On top of a welded machine wall lie two rail bars, each 130 mm wide, 55 mm thick and 6,000 mm long. Measured from the wall's middle, each spans x 55 to 185 mm, and its underside is at z 845. The outer edge is welded to a side plate at x 185, but the inner edge hangs free. Please hold it up.

Below is a 10 mm deck, top at z 645, with cross ribs under it every 975 mm. The rail sits at x 130, and a bearing block presses on it with up to 6 kN anywhere along the length. Between the two bars a cable chain 96 mm wide lies on the deck, centred, and rolls along with the machine. It must not rub or wander. Two per machine, 50 a year.

Without support the rail bar is a shelf loaded 55 mm out from its side plate. An upright flat under its inner edge turns it into a bar held on both sides.

I use S235 flat, 12 × 200 mm, sawn to the rail bar's 6,000 mm and welded to deck and bar. Its inner face is flush with the bar's edge at x 55. The two walls then leave 110 mm, so the chain has 7 mm on each side and is guided as well.

The wall takes 55/124 of the block's load, about 2.7 kN. The thin deck could not carry that between ribs, but the wall is itself a beam 200 mm deep. Over 975 mm it bends 0.03 mm at most if simply supported, and less as a continuous length.

The model, in CadQuery:

```python
"""Trough wall."""

import cadquery as cq

BAR_LENGTH = 6000  # the longest bar that the saw takes; the side plates run on past it
RAIL_SEAT_Z = 900
RAIL_BAR_THICK = 55
RAIL_BAR_Z = RAIL_SEAT_Z - RAIL_BAR_THICK
DECK_Z = 645
TROUGH_WALL = 12


def make_trough_wall():
    """Carries the inner edge of a rail bar, and guides the Y chain.

    Drawn about its own middle, which stands 61 from the machine wall's middle; z = 0 is the deck's top, at z 645 in the machine.
    """
    return cq.Workplane("XY").box(
        TROUGH_WALL, BAR_LENGTH, RAIL_BAR_Z - DECK_Z, centered=(True, True, False)
    )


result = make_trough_wall()
```
